- Job: the floor of a robot vacuum's removable bin. It closes a dust room and a water tank, and carries the mop.
- Datum: floor under the robot's middle; x rearward, y right. The base rests on rails at z 16.
- Above: a polycarbonate bin body with the same outline and walls of 2 mm, 2.8 at the rear, ending at z 25.3. Both rooms must be tight.
- Mop: posts 5.8 mm thick reach z 16 at x 150, y ±45 and x 128, y ±88. Two springy hooks, 10 x 2.1 mm, rise at x 124.5, y ±104; their 0.8 mm barbs point forward and catch at z 18.
- Two drip valves for 5 mm holes at x 137, y ±52.
- A magnet, 6 x 3 mm, must face a sensor at x 30, y -58, z 18 to 28.
- In the dust room: a filter stands on the floor, x 46.9 to 116.3, y -44.4 to -29.4, and presses its 4 mm foam seal on a seat at y -47. An inlet flap 54 mm wide hangs inside the body's front wall, down to z 26.
- Loads: 0.35 kg of contents; 29 N of pull if the mop snags.
- 150,000 a year.

Tight joints to a polycarbonate body call for the same plastic and an ultrasonic weld. The base is injection moulded as a shallow tray with a 2 mm floor, its top edge at z 25.3.

- Ridges 0.4 mm high and 0.5 wide run in two closed loops, round the dust room and round the tank. They melt first and seal each room by itself.
- A tongue inside the dust room stands 2 mm above the edge and centres the body for welding.
- Two sockets under the floor, 3 mm deep and tapered, take the mop's rear posts. A snag puts 29 / 2 = 14.5 N on each, under 1 MPa on the post's side, so the hooks only have to hold the mop up.
- The hooks' slots are 3.2 mm long: 2.1 for the hook, 0.8 to free the barb, 0.3 spare. The slot's end then stops the thumb before the hook is overbent.
- A pocket holds the magnet on edge, with a pole toward the sensor.
- The rear edge has a notch 66 mm wide.

The model, in CadQuery:

```python
"""Bin base."""

import math
import cadquery as cq

DRAFT = 0.6  # degrees a side on hidden walls
WALL = 2
SKIN = 2.8  # walls that show
DIRECTOR_H, DIRECTOR_W = 0.4, 0.5  # the ridge that melts in an ultrasonic weld, drawn as moulded
BODY_R, LEAN = 174.5, 2  # at the foot of the side wall, which leans in by LEAN degrees
SKIRT_Z = 16
BIN_MAGNET = (38, -58)
MAGNET_D = 6
MAGNET_T = 3
THROAT_Y = 26
BIN_FACE_Y = 140
BIN_SEAM = 25.3
BIN_X, BIN_Y, TANK_X, TANK_Y = 34, 70, 122, 95
BIN_NOTCH_Y, BIN_NOTCH_Z = 33, 21
SEAT_Y = -47
FILTER_Y = (-44.4, -29.4)
FILTER_RIM = 5
OPENING_X = (46.7, 116.5)
SHAFT_X, SHAFT_Y = 141, 26  # rear face and half width of a dry shaft, round which the tank holds 0.25 l
DRIPS = [(137, -52), (137, 52)]
VALVE_HOLE = 5
MOP_NOTCH = (161, 38)
MOP_TAB = (124.5, 104)
MOP_TAB_W = 10
MOP_TAB_T = 2.1
MOP_BARB = 0.8
MOP_TAB_SPARE = 0.3  # a hook's slot stops the thumb so far past the release
MOP_POSTS = [(150, -45), (150, 45), (128, -88), (128, 88)]


def lean(height, angle=DRAFT):
    return height * math.tan(math.radians(angle))


def body_r(z):
    return BODY_R - lean(z - SKIRT_Z, LEAN)


def poly(*corners):
    return cq.Sketch().polygon([*corners, corners[0]])


def both(solid):
    """The solid and its image across the x axis."""
    return solid.mirror("XZ", union=True)


def cone(r, z, angle):
    """A round body of radius r at height z, narrowing upward by the angle."""
    low, high = r + lean(20, angle), r - lean(20, angle)
    return (
        cq.Workplane("XZ")
        .polyline([(0, z - 20), (-low, z - 20), (-high, z + 20), (0, z + 20)])
        .close()
        .revolve(360, (0, 0, 0), (0, 1, 0))
    )


def prism(sketch, start, end, taper=DRAFT):
    """The convex sketch drawn from start to end along z, narrowing by the taper."""
    return (
        cq.Workplane("XY", origin=(0, 0, start))
        .placeSketch(sketch)
        .extrude(end - start, taper=taper or None)
    )


def block(x0, x1, y0, y1, start, end, taper=DRAFT, r=0, corners=None):
    """A box, sized at start, that narrows toward end by the taper, or widens if the taper is negative."""
    if taper < 0:
        grow = lean(abs(end - start), -taper)
        return block(
            x0 - grow, x1 + grow, y0 - grow, y1 + grow,
            end, start, -taper, r + grow if r else 0, corners,
        )
    sketch = poly((x0, y0), (x1, y0), (x1, y1), (x0, y1))
    if r:
        sketch = sketch.vertices(corners).fillet(r)
    return prism(sketch, start, end, taper)


def dust_room(w=0):
    return BIN_X + WALL + w, TANK_X - 0.5 - w, -BIN_Y + WALL + w, BIN_Y - WALL - w


def tank_room(w, r, start, end, taper=DRAFT):
    """The tank round its dry shaft, w inside its walls, with a round face of radius r."""
    y = SHAFT_Y + WALL + w
    return (
        block(TANK_X + WALL + w, 190, -TANK_Y + w, TANK_Y - w, start, end, taper)
        .cut(block(TANK_X - 12, SHAFT_X + WALL + w, -y, y, start, end, -taper))
        .intersect(cone(r, start, taper if end > start else -taper))
    )


def bin_welds(w, taper):
    """The two closed welds, round the dust room and round the tank, w inside the middle of their walls."""
    x0, x1, y, corner = BIN_X + WALL / 2 + w, TANK_X + WALL / 2 - w, BIN_Y - WALL / 2 - w, 2 - w
    top = BIN_SEAM + DIRECTOR_H
    return (
        block(x0, x1, -y, y, BIN_SEAM, top, taper, corner, "<X"),
        tank_room(w - WALL / 2, body_r(BIN_SEAM) - SKIN / 2 - w, BIN_SEAM, top, taper),
    )


floor = SKIRT_Z + WALL

# The bin seen from above, within the round side wall
tip = poly((TANK_X + 22, TANK_Y - 45), (190, TANK_Y - 45), (190, BIN_FACE_Y), (100, BIN_FACE_Y))
base = (
    block(BIN_X, TANK_X + 8, -BIN_Y, BIN_Y, SKIRT_Z, BIN_SEAM, r=3, corners="<X")
    .union(block(TANK_X, 190, -110, 110, SKIRT_Z, BIN_SEAM))
    .union(both(prism(tip, SKIRT_Z, BIN_SEAM)))
    .intersect(cone(BODY_R, SKIRT_Z, LEAN))
)

# Dust room, with the two sides of the filter's seat, and the two guides that hold the filter against it
dust = block(*dust_room(1.8), floor, BIN_SEAM, -DRAFT, 1.5)
for y0, y1, reach in (
    (SEAT_Y - 2.1, SEAT_Y - 0.3, FILTER_RIM),
    (FILTER_Y[1] + 0.05, FILTER_Y[1] + 2.45, 3),
):
    for x0, x1 in ((BIN_X + 1, OPENING_X[0] + reach), (OPENING_X[1] - reach, TANK_X + 1)):
        dust = dust.cut(block(x0, x1, y0, y1, BIN_SEAM, floor, -DRAFT))
base = base.cut(dust)
base = base.union(block(BIN_X + 1, TANK_X + 1, SEAT_Y - 2, SEAT_Y - 0.4, floor, floor + FILTER_RIM))

# Tank and the dry shaft
room_r = body_r(BIN_SEAM) - SKIN
base = base.cut(tank_room(0.1, room_r, BIN_SEAM, floor))
base = base.cut(
    block(TANK_X + WALL + 0.1, SHAFT_X - 0.1, -SHAFT_Y + 0.1, SHAFT_Y - 0.1, BIN_SEAM, floor)
)

# The two dry tips
# With the bin drawn out, a thumb reaches each of the mop's hooks through the wall of its tip.
tip_room = poly(
    (TANK_X + 1.3, TANK_Y + 2.5),
    (190, TANK_Y + 2.5),
    (190, 134),
    (TANK_X + 2.5 - (134 - TANK_Y) * 22 / 45, 134),
)
tips = (
    prism(tip_room, BIN_SEAM, floor)
    .union(block(108, MOP_TAB[0], TANK_Y + 2.9, MOP_TAB[1] + 9, BIN_SEAM, floor))
    .intersect(cone(room_r, BIN_SEAM, -DRAFT))
)
base = base.cut(both(tips))

# a tongue sets the body on it for welding
tongue = block(*dust_room(0.2), BIN_SEAM, BIN_SEAM + 2, 0, 1.5).cut(
    block(*dust_room(1.6), BIN_SEAM, BIN_SEAM + 2, 0, 1.5)
)
for y in (SEAT_Y - 2.4, FILTER_Y[1]):
    tongue = tongue.cut(block(0, 130, y - 0.1, y + 2.5, BIN_SEAM, BIN_SEAM + 2, 0))
tongue = tongue.cut(block(0, 60, -THROAT_Y - 2, THROAT_Y + 2, BIN_SEAM, BIN_SEAM + 2, 0))
base = base.union(tongue)

# Notch for the mop
base = base.union(
    block(
        MOP_NOTCH[0] - WALL, 180, -BIN_NOTCH_Y - WALL, BIN_NOTCH_Y + WALL,
        floor, BIN_NOTCH_Z + WALL,
    ).intersect(cone(BODY_R - 1, SKIRT_Z, LEAN))
)
base = base.cut(block(MOP_NOTCH[0], 180, -BIN_NOTCH_Y, BIN_NOTCH_Y, SKIRT_Z, BIN_NOTCH_Z, 3))

# Valve holes and the slots for the mop's hooks
(x, y), half = MOP_TAB, MOP_TAB_W / 2 + 0.4
base = base.cut(
    cq.Workplane("XY", origin=(0, 0, SKIRT_Z)).pushPoints(DRIPS).circle(VALVE_HOLE / 2).extrude(WALL)
)
base = base.cut(
    both(block(x, x + MOP_TAB_T + MOP_BARB + MOP_TAB_SPARE, y - half, y + half, SKIRT_Z, floor, 0))
)

# two sockets take the mop's drag
for x, y in MOP_POSTS[:2]:
    base = base.union(
        cq.Workplane(
            obj=cq.Solid.makeCone(
                4.8 - lean(3), 4.8, 3, cq.Vector(x, y, SKIRT_Z - 3), cq.Vector(0, 0, 1)
            )
        )
    )
    base = base.cut(
        cq.Workplane(
            obj=cq.Solid.makeCone(
                3.3, 3.3 - lean(3, 6), 3, cq.Vector(x, y, SKIRT_Z - 3), cq.Vector(0, 0, 1)
            )
        )
    )


def pocket(w):
    x, y = BIN_MAGNET
    return block(
        x - w, x + MAGNET_T + w, y - MAGNET_D / 2 - w, y + MAGNET_D / 2 + w,
        floor, floor + MAGNET_D / 2, 0,
    )


base = base.union(pocket(1.5).cut(pocket(0.05)))  # the magnet's

for outer, inner in zip(bin_welds(-DIRECTOR_W / 2, 30), bin_welds(DIRECTOR_W / 2, -30)):
    base = base.union(outer.cut(inner))

result = base
```
